- Grips a 12 mm plastic water tube in a push-in fitting, and lets it go when a thumb presses the collet inward.
- Datum: the fitting body's outer end face, with depths inward in mm. The mouth is 15.2 across to depth 8; a cone widens it to 17.4 at depth 12; a 17.4 chamber ends at depth 16. The end face is 20.6 across.
- Four stainless teeth, one each 90 degrees, are fixed in the collet: 0.38 thick, 45 degrees of arc, from 15 across at the root to 11.4 at the edge. Their edges lie at depth 12.5 when gripping.
- Water at 4 bar pushes the tube outward with 45 N.
- The collet goes in by hand and must not fall out.
- Treated water up to 50 °C.
- 20,000 a year.

The piece must spring, slide and hold steel, so it is acetal, moulded over the four teeth.

Two crossing slots divide it into four fingers, 1.2 mm thick in the stem. The slots are 2.6 mm wide at the tips and taper to 1.6 mm, which gives the mould draft and lets the heads close up as they pass the mouth.

The heads are 16.4 mm across, so the 15.2 mm mouth keeps them in. Their shoulder has the cone's slope. When the tube pulls, the cone presses head and tooth onto it, and the load goes from tooth to head to body without stretching the stem.

The flange stands 1.5 mm off the body. Pushed home, it gives each head 0.41 mm of room, more than the 0.3 mm that a tooth bites, so the tube comes free. The flange is 22 mm across and 3.5 mm thick for the thumb, and its bore flares from 12.5 to 16 mm to lead the tube in.

CAD program (CadQuery, mm):

```python
"""Collet. Four fingers, whose heads the body's cone closes on the tube; pushing the flange frees them.

Drawn gripping. z runs outward and the fitting body's end face is at z = 28, so a depth in the brief is 28 - z.
"""

from math import radians, tan
import cadquery as cq

BODY_L = 28
CONE_Z = (16, 20)
COLLET_D, COLLET_T, COLLET_TRAVEL, COLLET_SLOT = 22, 3.5, 1.5, 2.6
COLLET_Z, TOOTH_Z, TIP_Z = BODY_L + COLLET_TRAVEL, 15.5, 14
TOOTH_D, TOOTH_ROOT_D, TOOTH_T, TOOTH_ARC, TOOTH_BEVEL = 11.4, 15, 0.38, 45, 35  # a stainless tooth in each finger
TOOTH_ANGLES = (45, 135, 225, 315)
COLLET_TOP = COLLET_Z + COLLET_T
COLLET_BORE = [(12.3, TOOTH_Z), (12.5, COLLET_Z), (16, COLLET_TOP)]
COLLET_TIP = (12.6, TIP_Z)
COLLET_OUTSIDE = [(COLLET_D - 1.5, COLLET_TOP), (COLLET_D - 0.2, COLLET_TOP - 0.7), (COLLET_D, COLLET_Z + 0.1), (14.9, COLLET_Z),
                  (14.9, CONE_Z[1] + 0.55), (16.4, CONE_Z[0] + 1.82), (16.4, TOOTH_Z - 0.3), (15, TIP_Z)]


def turned(*profile):
    """Revolves (diameter, z) corners about z."""
    points = [(d / 2, z) for d, z in profile]
    return cq.Workplane("XZ").polyline(points).close().revolve(360, (0, 0, 0), (0, 1, 0))


def make_collet_tooth():
    """The tube slides in over the bevel; the edge cuts in when it is pulled back."""
    edge, root = TOOTH_D / 2, TOOTH_ROOT_D / 2
    return (
        cq.Workplane("XZ")
        .polyline([(edge, 0), (root, 0), (root, TOOTH_T), (edge + TOOTH_T / tan(radians(TOOTH_BEVEL)), TOOTH_T)])
        .close()
        .revolve(TOOTH_ARC, (0, 0, 0), (0, 1, 0))
        .rotate((0, 0, 0), (0, 0, 1), -TOOTH_ARC / 2)
    )


def collet_teeth():
    tooth = make_collet_tooth().translate((0, 0, TOOTH_Z))
    return [tooth.rotate((0, 0, 0), (0, 0, 1), angle) for angle in TOOTH_ANGLES]


collet = turned(COLLET_TIP, *COLLET_BORE, *COLLET_OUTSIDE)
for tooth in collet_teeth():
    collet = collet.cut(tooth)

slot_l = BODY_L - TIP_Z
slot_bottom = COLLET_SLOT / 2
slot_top = slot_bottom - slot_l / tan(radians(88))
for plane in ("XZ", "YZ"):
    slot = (
        cq.Workplane(plane, origin=(0, 0, TIP_Z))
        .polyline([(-slot_bottom, 0), (slot_bottom, 0), (slot_top, slot_l), (-slot_top, slot_l)])
        .close()
        .extrude(COLLET_D, both=True)
    )
    collet = collet.cut(slot)

result = collet
```
